Behind a 45 mm propeller in a pool robot, the water has to be led to an outlet that lies higher than the shaft. Measured along the shaft from the motor's face, a guard ends at 14.5 mm with a centring ridge 48.3 mm across and 1 mm high, and with screw holes 30 mm to either side; the blades reach to 23.4 mm, the shaft's tip to 28.3 mm, and the robot's outer wall starts at 33.9 mm. That wall is open from 2.8 to 22.2 mm above the shaft, within a 23 mm radius, in a middle opening 26.4 mm wide and two of 8.8 mm beside it, and no 12 mm test finger may reach the blades; 60,000 a year.

Only the upper half of the propeller's stream faces an opening, so the lower half must be turned upward. The duct starts as a round shroud with 2 mm walls. A ramp, leaning about 16 degrees, closes it below and leads the water to an exit that begins 1.5 mm above the shaft. The ramp clears the blades by about 4 mm.

The duct ends at 33.6 mm, about 0.3 mm short of the wall, so it never props the wall when screwed down.

A finger could pass the wall's middle opening. Two vanes, 1.6 mm thick, stand across the exit there and leave gaps of 8 mm between them and 7.6 mm beside them.

ASA is stiff enough for these small loads. It is moulded without slides, since the two mould halves meet in the exit. Ears 2.5 mm thick take the screws, and a 48.5 mm recess drops over the guard's ridge.

The part in CadQuery (millimetres):

```python
"""Duct. The motor's face lies on z = 0, the shaft points to +z, and +y is up in the robot."""

from math import radians, sqrt, tan
import cadquery as cq

CLEAR_D = 3.2
GUARD_X, GUARD_Z, EAR_T, DUCT_R, DUCT_END = 30, 12, 2.5, 23, 33.6


def level(z):
    return cq.Workplane("XY", origin=(0, 0, z))


def hanging(z):
    """A plane that looks to -z, toward the motor."""
    return cq.Workplane(cq.Plane((0, 0, z), (1, 0, 0), (0, 0, -1)))


def duct_body(wall):
    """The water's way (wall 0.2) or the duct round it: a shroud, then a ramp up to the exit."""
    root = GUARD_Z + EAR_T - (wall < 2)
    tip = DUCT_END + (wall < 2)
    r = DUCT_R - 0.2 + wall
    wide = r + (tip - root) * tan(radians(1))
    body = cq.Workplane(obj=cq.Solid.makeCone(wide, r, tip - root, cq.Vector(0, 0, root)))
    ramp = DUCT_END - 2.2 + wall
    above = (
        cq.Workplane("YZ")
        .polyline([(-40, ramp - 0.28 * 40), (40, ramp + 0.28 * 40), (40, 60), (-40, 60)])
        .close()
        .extrude(40, both=True)
    )
    return body.cut(above)


start = GUARD_Z + EAR_T

# the ears, with drafted edges and screw holes
ears = (
    level(start)
    .circle(DUCT_R + 2.5)
    .extrude(EAR_T, taper=1.5)
    .union(level(start).slot2D(2 * GUARD_X + 8, 8).extrude(EAR_T, taper=1.5))
)
screw_r = CLEAR_D / 2
for x in (-GUARD_X, GUARD_X):
    ears = ears.cut(
        cq.Workplane(
            obj=cq.Solid.makeCone(
                screw_r, screw_r + EAR_T * tan(radians(1.5)), EAR_T, cq.Vector(x, 0, start)
            )
        )
    )

duct = duct_body(2.2).union(ears).cut(duct_body(0.2))

# the exit
exit_r = DUCT_R - 0.5
exit_x = sqrt(exit_r**2 - 1.5**2)
duct = duct.cut(
    level(DUCT_END - 5)
    .moveTo(-exit_x, 1.5)
    .threePointArc((0, exit_r), (exit_x, 1.5))
    .close()
    .extrude(6)
)

# two vanes keep fingers out
duct = duct.union(
    hanging(DUCT_END).pushPoints([(4.8, -12), (-4.8, -12)]).rect(1.6, 23).extrude(3, taper=1)
)

duct = duct.cut(level(start - 1).circle(DUCT_R + 1.25).extrude(2.1))

result = duct
```
